- What it is for: one of two parallel plates that form the stick of a toy excavator, between boom and bucket.
- Datum: the pivot on the boom, a 4 mm bush; x runs towards the bucket.
- Bucket pivot: a 4 mm bush at x = 96 mm.
- Tail: an M3 screw at x = -34 mm, clamped to the plate. A cylinder pushes on it with 19 N.
- Two cross spacers join the plates at x = -18 and 79 mm. Their tenons are 6.5 mm long in x and 3 mm thick, and lie on the centre line.
- A stop on the boom meets the plate's long edges 6.5 mm from the centre line. It touches this plate only, so this plate may have to take the whole moment.
- Sand and water drips occur.
- Yearly need: 5,000.

All the interfaces lie on one line, so the part is a straight bar with round-cornered ends, laser-cut from 3 mm plywood. The stop fixes its width: edges 6.5 mm either side of the centre line make 13 mm.

The worst section is at the boom pivot. The tail gives 19 x 34 = 650 N mm, and the section round the bore resists with 82 mm³. If this plate took it all, the stress would be 8 MPa, well within plywood.

The bar runs 6 mm past the tail screw and the bucket pivot, 142 mm in all. Bores for the bushes are 4.2 mm so that they turn freely; the tail hole is 3.3 mm, since its screw is clamped. A second 3.3 mm hole sits at x = 15 mm.

The mortises are 6.75 x 3.25 mm with their long side along the bar, which leaves 4.9 mm of wood above and below each.

The part in FreeCAD (millimetres):

```python
"""Stick side."""

import FreeCAD as App
import Part
from FreeCAD import Vector

T = 3  # birch plywood
FIT = 0.25  # play of a mortise, for wood glue
GAP = 0.3
CUT = 0.1  # how far a cut edge may stray
SLOT = T + FIT
TENON = 6.5
PIVOT = 3 + GAP
BUSH_D = 4
BORE = BUSH_D + 2 * CUT  # where plywood turns on a bush
BAR_W, BAR_END, BAR_R = 13, 6, 5
STICK_L = 96
STICK_TAIL = 34
SPARE_HOLE, SPACERS = 15, (-18, 79)

side = Part.makeBox(
    STICK_L + STICK_TAIL + 2 * BAR_END,
    BAR_W,
    T,
    Vector(-STICK_TAIL - BAR_END, -BAR_W / 2, -T / 2),
)
upright = [e for e in side.Edges if e.BoundBox.ZLength > T / 2]
side = side.makeFillet(BAR_R, upright)

cuts = [Part.makeCylinder(BORE / 2, 2 * T, Vector(x, 0, -T)) for x in (0, STICK_L)]
cuts += [
    Part.makeCylinder(PIVOT / 2, 2 * T, Vector(x, 0, -T))
    for x in (-STICK_TAIL, SPARE_HOLE)
]
cuts += [
    Part.makeBox(TENON + FIT, SLOT, 2 * T, Vector(x - (TENON + FIT) / 2, -SLOT / 2, -T))
    for x in SPACERS
]

result = side.cut(cuts)
Part.show(result)
```
